- Holds the upright rack drive of a gantry's carriage, out beyond the carriage's end.
- Rests on a welded tube, 80 mm wide and 440 mm long. The drive's axis is 232 mm outboard of the tube's outer edge and 10 mm from the middle of its length.
- From below, the drive comes on a plate 240 by 200 mm with wide holes at ±98 and ±75 mm from the axis, for setting the mesh. Its M12 bolts reach 18 mm past that plate.
- The pinion, 87 mm over its teeth, goes up through the shelf with the drive. Its teeth mesh 57 mm above the tube's top.
- Peak tooth force 4.5 kN, directed away from or toward the tube; the drive weighs 19 kg.
- 40 a year.

The tooth force acts about 48 mm above the middle of the shelf and bends it with 4,500 × 0.048 = 216 N m. Any give there lets the carriage lag behind its drive, so I want a plate that is hardly stressed. In 19 mm S235, 440 by 420 mm, the section through the opening sees 216,000 / (330 × 19.05²/6) = 11 MPa.

The plate laps the whole 80 mm of the tube and is welded to it. A 110 mm round opening lets the assembled pinion through with 11 mm to spare all round, so drive and pinion come out downward as one unit.

Four M12 threads are tapped straight into the plate, whose thickness gives them one and a half diameters. No nuts have to be held from above.

The part in OpenSCAD (millimetres):

```openscad
// Drive shelf. The origin is the middle of its underside, which rests on the tube along the +y edge; U and V are measured from the middle of the carriage.

$fn = 96;

T19 = 19.05;
DRIVE_U = 340;
DRIVE_V = -612;
SHELF_L = 440;
SHELF_W = 420;
SHELF_U = 330;
SHELF_V = -510;
DRIVE_PLATE_L = 240;
DRIVE_PLATE_W = 200;

CORNER_R = 10;
OPENING_R = 55;
TAP_D = 12;  // M12, tapped through

function corners(a, b, x = 0, y = 0) =
    [for (i = [-1, 1], j = [-1, 1]) [x + i * a, y + j * b]];

DRIVE_POINTS = corners(DRIVE_PLATE_L / 2 - 22, DRIVE_PLATE_W / 2 - 25);

module rounded_rectangle(l, w, r) {
    offset(r = r)
        square([l - 2 * r, w - 2 * r], center = true);
}

linear_extrude(height = T19)
    difference() {
        rounded_rectangle(SHELF_L, SHELF_W, CORNER_R);
        translate([DRIVE_U - SHELF_U, DRIVE_V - SHELF_V]) {
            circle(r = OPENING_R, $fn = 192);
            for (p = DRIVE_POINTS)
                translate(p)
                    circle(d = TAP_D);
        }
    }
```
